The pins at both ends of our grab's cylinders must not turn in their plates, or they wear the bores and twist off their keeper screws. Design the piece that holds the pin's head still. With fourteen pins per grab, we need 420 a year.

From the pin's axis: the head is 60 mm across and 10 mm thick, with one flat at 26 mm, and lies against the plate's outer face. The pin has 2 mm of end play, so its head can move that far off the face. Round the 50 mm bore a boss shows in that face as a flush ring, up to 71 mm across with its gap. The piece has to fix to the plate outside that. Other steelwork begins 65 mm from the axis.

The greased bush drags on the pin with about 310 N m. The nipple in the middle of the head must stay in reach, and scrap scrapes past.

A ring round the head, with one straight side in its opening, locks the flat and needs no loose key.

The opening follows the head with 0.5 mm of clearance: 30.5 mm radius, and the straight side at 26.5 mm. The flat can bear up to 15 mm from its middle, so 310 N m comes to about 21 kN at its end. The collar has almost 14 mm of steel behind it there.

It is 12 mm thick: the head's 10 mm and the 2 mm of end play. In a collar only as thick as the head, the head is flush only while it lies against the plate: with the end play it stands up to 2 mm proud, and scrap can catch its edge. At 12 mm the head never stands out of the collar, and the nipple stays open to the grease gun.

The outside is 86 mm across. That covers the boss and its gap and puts the weld on sound plate, 7.5 mm further out.

S355 suits the weld. The shape is flat, so it is laser cut, then tumbled to take off the sharp edges.

CAD program (build123d, mm):

```python
"""Cylinder pin collar."""

from build123d import *

CLEVIS = 77
RAM_PIN = dict(d=50, grip=2 * CLEVIS, head=60, flat=26, head_t=10, collar=86, plate=66, plate_t=8, screw=8, screw_l=20, spread=28, grease=CLEVIS, end_play=2)
LOW = (Align.CENTER, Align.CENTER, Align.MIN)
pin = RAM_PIN
thickness = pin["head_t"] + pin["end_play"]  # the head never stands out of it

with BuildSketch() as seat:
    Circle(pin["head"] / 2 + 0.5)
    split(bisect_by=Plane.YZ.offset(-pin["flat"] - 0.5))
with BuildPart() as collar:
    Cylinder(pin["collar"] / 2, thickness, align=LOW)
    extrude(seat.sketch, thickness, mode=Mode.SUBTRACT)

result = collar.part
```
